This is the middle body of a servo motor: it grips the stator, joins the two end castings and sheds about 92 W. Distances run from its front face; x and y from the shaft axis.

1. Length 98.5 mm, within an 86 mm square.
2. Stator core: 78.09 mm across, 60 long, from 18.5 to 78.5, put in from the front. It must not turn under 9 N m, with the core at 105 °C and the housing at 95 °C.
3. End castings: spigots of 77.97 mm in front and 76.97 at the rear, each about 4.4 long with a ring of 1.5 mm cord. Four M5 screws at each end, at (±38, ±24), reach up to 10 mm in.
4. Mounting screws with 10 mm heads stand at (±35.4, ±35.4), from 2.5 mm in front of the front face to 3.5 mm behind it, and need room for a key.
5. Cable exit on the face x = −43: an opening 8.4 × 13 centred at 91.1, and two M2.5 screws at 90, y = ±11. Dust must not pass the screws.
6. 12,000 a year.

The outside is the same along the whole length, so I extrude it in 6063-T6 and bore it. A casting this long would need draft, and boring that away would open its pores.

The stator seat is 78 H6, so the core is 0.09 mm too large for it. At 150 °C the bore grows by 78 × 23e-6 × 130 = 0.23 mm and slips over. At running temperature at least 0.013 mm of grip is left. A step to 77 mm at 78.5 stops the core.

Corner recesses of 6.5 mm radius clear the mounting screws and leave 3.5 mm of wall over the seat; the seat's thinnest wall is 3.2 mm, in the middle of the top and bottom. The wide sides hold the M5 threads, 12 deep. Each end of the bore flares by 0.55 mm, so the cord isn't cut as it enters. The two cap holes are blind at 4.5 mm, which leaves over 1 mm to the bore. The outside is painted black to radiate better.

The part in CadQuery (millimetres):

```python
"""Housing, with its front face at z = 0. The constants ending in _Z run from the motor's mounting face, 10.5 in front of that."""

import math
import cadquery as cq

SQUARE = 86
HALF = SQUARE / 2
HOUSING_Z = 10.5
BRACKET_Z = 109
CORNERS = [(-1, 1), (-1, -1), (1, 1), (1, -1)]
BODY_SCREWS = [(sx * 38, sy * 24) for sx, sy in CORNERS]
BODY_THREAD = 12
SHOULDER_Y, WALL_X, RIB_X, RIB_DROP, RECESS_R = 28.3, 28, 23, 2.5, 6.5
GROOVE_X, GROOVE_W, GROOVE_DEPTH, TROUGH = 18.2, 2.6, 1.6, 0.8
STATOR_D = 78
REAR_BORE_D = 77
MOUTH_W, MOUTH_L = 0.55, 1  # lead-in of each bore that takes an O-ring
WINDOW_Z = 101.6
WINDOW_L = 8.4
WINDOW_W = 13
WINDOW_R = 3
LAM_T = 0.5
LAMS = 120
STACK_Z = 29
STACK = LAM_T * LAMS
CAP_THREAD, CAP_DRILL = 3.8, 4.5  # blind, so that no dust passes the screws into the bore
POWER_CAP_Z = 100.5
POWER_SCREW_Y = 11


def mirrored(quarter):
    """A whole outline from its first quarter, which runs from the x axis to the y axis."""
    half = quarter + [(-p[0], *p[1:]) for p in quarter[::-1] if p[0]]
    return half + [(p[0], -p[1], *p[2:]) for p in half[::-1] if p[1]]


def side(z, y=0):
    """The cable side of the body at station z: x along the shaft, z outward."""
    return cq.Workplane(cq.Plane(origin=(-HALF, y, z), xDir=(0, 0, 1), normal=(-1, 0, 0)))


# (x, y) or (x, y, corner radius)
HOUSING_OUTLINE = mirrored([
    (HALF, SHOULDER_Y, 2),
    (WALL_X, SHOULDER_Y, RECESS_R),
    (WALL_X, HALF - RIB_DROP, 1),
    (RIB_X, HALF, 1),
    (GROOVE_X + GROOVE_W / 2, HALF, 0.5),
    (GROOVE_X + GROOVE_W / 2, HALF - GROOVE_DEPTH, 0.8),
    (GROOVE_X - GROOVE_W / 2, HALF - GROOVE_DEPTH, 0.8),
    (GROOVE_X - GROOVE_W / 2, HALF, 0.5),
    (0, HALF - TROUGH),
])
HOUSING_L = BRACKET_Z - HOUSING_Z


def housing_bore():
    """Stator seat with a relief before its shoulder, and at each end a lead-in for an O-ring."""
    front, rear, step = STATOR_D / 2, REAR_BORE_D / 2, STACK_Z + STACK - HOUSING_Z
    return [
        (front + MOUTH_W, 0),
        (front, MOUTH_L),
        (front, step - 2),
        (front + 0.4, step - 1),
        (front + 0.4, step),
        (rear, step),
        (rear, HOUSING_L - MOUTH_L),
        (rear + MOUTH_W, HOUSING_L),
    ]


housing = cq.Workplane("XY").polyline([p[:2] for p in HOUSING_OUTLINE]).close().extrude(HOUSING_L)
for radius in sorted({p[2] for p in HOUSING_OUTLINE if len(p) > 2}):
    corners = [p[:2] for p in HOUSING_OUTLINE if p[2:] == (radius,)]
    housing = (
        housing.edges("|Z")
        .filter(lambda e: any(math.dist((e.Center().x, e.Center().y), c) < 1e-4 for c in corners))
        .fillet(radius)
    )

bore = (
    cq.Workplane("XZ")
    .polyline([(0, 0), *housing_bore(), (0, HOUSING_L)])
    .close()
    .revolve(360, (0, 0, 0), (0, 1, 0))
)
housing = housing.cut(bore)

for end in (
    cq.Plane(origin=(0, 0, HOUSING_L), xDir=(1, 0, 0), normal=(0, 0, 1)),
    cq.Plane(origin=(0, 0, 0), xDir=(1, 0, 0), normal=(0, 0, -1)),
):
    housing = (
        housing.copyWorkplane(cq.Workplane(end))
        .pushPoints(BODY_SCREWS)
        .hole(5, BODY_THREAD)  # M5
        .pushPoints(BODY_SCREWS)
        .hole(4.2, BODY_THREAD + 3)
    )

window = side(WINDOW_Z - HOUSING_Z).rect(WINDOW_L, WINDOW_W).extrude(-8).edges("|X").fillet(WINDOW_R)
housing = housing.cut(window)

POWER_SCREWS = [(0, POWER_SCREW_Y), (0, -POWER_SCREW_Y)]
housing = (
    housing.copyWorkplane(side(POWER_CAP_Z - HOUSING_Z))
    .pushPoints(POWER_SCREWS)
    .hole(2.5, CAP_THREAD)  # M2.5
    .pushPoints(POWER_SCREWS)
    .hole(2.05, CAP_DRILL)
)

result = housing
```
